Two of these right-angled joint bodies, 1,200 a year, form the shoulder of a collaborative robot arm, sealed to IP54. From the crossing of the two axes, the first leg takes a drive whose 84 mm flange, 7 mm thick, has its inner face at 50.5 mm and twelve M3 x 16 screws on a 74 mm circle, with a motor tube, 67.9 mm across and with a 2.5 mm flange, behind it; the second leg meets a 54 mm disc (gear output or arm end) at 49.5 mm with twelve M3 threads on a 40 mm circle, a 64 mm casing from 1 mm beyond it and a 10 mm wire sleeve, while rubber bands 90 mm across close the seams at 61 and 59 mm, the second on an 86 mm seat from 53 mm. A 46 mm circuit board, 27 mm past the crossing on the first axis, must stay reachable; loads are 70 N m of drive torque and 103 N m of tilting.

The body has to carry torque round a corner and still open for service. Two tubes 90 mm across with 3.5 mm walls meet in a mitre, blended by 9 mm in the inner corner. The outer corner is cut away at 45 degrees. This gives one flat rim, through which the board is reached, and three bosses take M2.5 screws for a cap.

I cast it in A356 in a gravity die with a cored hollow; machining it from solid would waste most of the block. Seats are machined and the outside is painted.

The drive slides in from the first leg's end, into a bore of 84.4 mm, and its flange screws pull it against a 7 mm ledge. The M3 x 16 screws pass 9.5 mm of flanges and hold in 6.5 mm of thread. The second leg ends in a 6 mm web with a 54 mm recess, 0.7 mm deep, that centres the disc and stays clear of the casing. The web is faced inside for the screw heads.

The model, in CadQuery:

```python
"""Large housing."""

from math import cos, radians, sin, tan
import cadquery as cq

PITCH = {2.5: 0.45}
CLEAR = {3: 3.4}
GAP = 0.5
BAND_T = 2
WEB, PILOT, RELIEF = 6, 0.7, 1.5  # the plate on a reducer's output, its centring recess, and room for the input shaft's end
OUT_M = 3
SLEEVE_HOLE = 10.1
CAP_ANGLE = 150
CAP_NEAR = 7
RIM_BOSS = 10  # under each cap screw
SUPPORT_WALL, SUPPORT_FLANGE = 2, 2.5

# The origin is where barrel and branch cross; z points to the cap, x along the branch.
# housing: radius, wall, barrel's and branch's length to the seam band, the band's width, blend in the corner
r, wall, front, branch, band, blend = 45, 3.5, 61, 53, 6, 9
# rim: how far under the crossing, its slope
drop, slope = 0.5, 45
# cap: tilt of its top; its screws, their seats' height, and how far the far ones stand in from the outside
tilt, cap_m, cap_l, cap_seat, cap_far = 18, 2.5, 16, 10, 5.6
# hollow strain wave unit
body, flange, flange_t, circle, bolts, bolt_m, bolt_l, phase = 64, 84, 7, 74, 12, 3, 16, 15
out_z, out_d, out_circle, out_bolts, shaft = 20, 54, 40, 12, 24

span = front + band + branch  # from one joint's crossing to the next
end = -front - GAP  # where the next link begins
seat = -front + GAP + bolt_m + flange_t  # the reducer flange's inner face
ledge = seat + SUPPORT_FLANGE
ledge_top = seat - flange_t + bolt_l + GAP
face = span + seat - out_z  # where the branch meets the disc: a gear's output or the arm's end
web = face - WEB  # the inside of the branch's end
cap_tap = cap_l - cap_seat + 1
support_r = body / 2 + SUPPORT_WALL

# Where the cap's screws meet the rim
x, y = (r - cap_far) * cos(radians(CAP_ANGLE)), (r - cap_far) * sin(radians(CAP_ANGLE))
cap_screws = [
    (u, v, u * tan(radians(slope)) - drop)
    for u, v in ((x, y), (x, -y), ((r - CAP_NEAR) / tan(radians(slope)), 0))
]


def elbow(r, down, out, floor=0):
    """Barrel and branch, mitred together."""
    halves = []
    for place, length, side in (
        (cq.Location((0, 0, 0), (0, 0, 1), 180), down, -1),
        (cq.Location((0, 0, 0), (0, 1, 0), -90), out, 1),
    ):
        section = cq.Workplane("XZ").moveTo(0, -length).lineTo(r - floor, -length)
        if floor:
            section = section.tangentArcPoint((r, floor - length), relative=False)
        leg = (
            section.lineTo(r, 2 * r)
            .lineTo(0, 2 * r)
            .close()
            .revolve(360, (0, 0), (0, 1))
            .val()
            .moved(place)
        )
        mitre = cq.Face.makePlane(basePnt=(0, 0, 0), dir=(side, 0, side))
        halves.append(
            max(
                leg.split(mitre).Solids(),
                key=lambda s: side * (s.Center().x + s.Center().z),
            )
        )
    return cq.Workplane(obj=halves[0]).union(cq.Workplane(obj=halves[1]))


def tap(m, depth):
    """Blind tapped hole, drilled three pitches deeper; it starts 1 above the origin."""
    top = cq.Workplane("XY", origin=(0, 0, 1))
    thread = top.circle(m / 2).extrude(-depth)
    drill = (
        cq.Workplane("XY", origin=(0, 0, 1))
        .circle((m - PITCH[m]) / 2)
        .extrude(-(depth + 3 * PITCH[m]))
    )
    return thread.union(drill)


# All that lies on the cap's side of the rim
rise = 150 * tan(radians(slope))
above_rim = (
    cq.Workplane("XZ")
    .polyline([(-150, -rise - drop), (150, rise - drop), (-150, rise - drop)])
    .close()
    .extrude(100, both=True)
)

housing_skin = (
    elbow(r, front, span + end)
    .cut(above_rim)
    .edges()
    .filter(lambda e: abs(e.Center().x + e.Center().z) < 0.01)  # the mitre
    .fillet(blend)
)

# The cored hollow
rim_bosses = (
    cq.Workplane("XY")
    .pushPoints([place[:2] for place in cap_screws[:2]])
    .circle(RIM_BOSS / 2)
    .extrude(1.5 * r, both=True)
)
near_boss = cq.Workplane(
    "XY", origin=(cap_screws[2][0] - RIM_BOSS / 2 + 1.5, 0, r - CAP_NEAR - 11)
).box(r, RIM_BOSS, r, centered=(False, True, False))
support_room = (
    cq.Workplane("XY", origin=(0, 0, -front))
    .circle(support_r)
    .extrude(ledge_top + 14 + front)
)
housing_room = (
    elbow(r - wall, -ledge_top, web - 1, floor=2)
    .cut(rim_bosses)
    .cut(near_boss)
    .union(support_room)
)

housing = housing_skin.cut(housing_room)

# takes the reducer's flange
housing = housing.cut(
    cq.Workplane("XY", origin=(0, 0, -front))
    .circle((flange + 0.4) / 2)
    .extrude(ledge + front)
)
housing = housing.cut(
    cq.Workplane("XY", origin=(0, 0, ledge_top + 1))
    .polarArray(circle / 2, phase, 360, bolts)
    .circle(bolt_m / 2)
    .extrude(-(ledge_top + 1 - ledge))
)

# The end of a link that takes a reducer's output: band step, cup and seat
band_step = (
    cq.Workplane("YZ", origin=(span - front - band, 0, 0))
    .circle(r + 2)
    .circle(r - BAND_T)
    .extrude(band)
)
cup = (
    cq.Workplane("YZ", origin=(face + PILOT, 0, 0))
    .circle(r - 5)
    .extrude(span - front - face - PILOT)
)
pilot = cq.Workplane("YZ", origin=(face, 0, 0)).circle(out_d / 2).extrude(1)
relief = (
    cq.Workplane("YZ", origin=(face, 0, 0)).circle(shaft / 2 + 1).extrude(-RELIEF)
)
sleeve_hole = (
    cq.Workplane("YZ", origin=(face, 0, 0))
    .circle(SLEEVE_HOLE / 2)
    .extrude(-(WEB + 1))
)
output_bolts = (
    cq.Workplane("YZ", origin=(face, 0, 0))
    .polarArray(out_circle / 2, 0, 360, out_bolts)
    .circle(CLEAR[OUT_M] / 2)
    .extrude(-(WEB + 1))
)
housing = (
    housing.cut(band_step)
    .cut(cup)
    .cut(pilot)
    .cut(relief)
    .cut(sleeve_hole)
    .cut(output_bolts)
)

# faced for the screw heads
housing = housing.cut(
    cq.Workplane("YZ", origin=(web, 0, 0))
    .circle((out_circle + 7) / 2)
    .extrude(-1.5)
)

cap_hole = tap(cap_m, cap_tap + 1).rotate((0, 0, 0), (0, 1, 0), -tilt)
for place in cap_screws:
    housing = housing.cut(cap_hole.translate(place))

result = housing
```
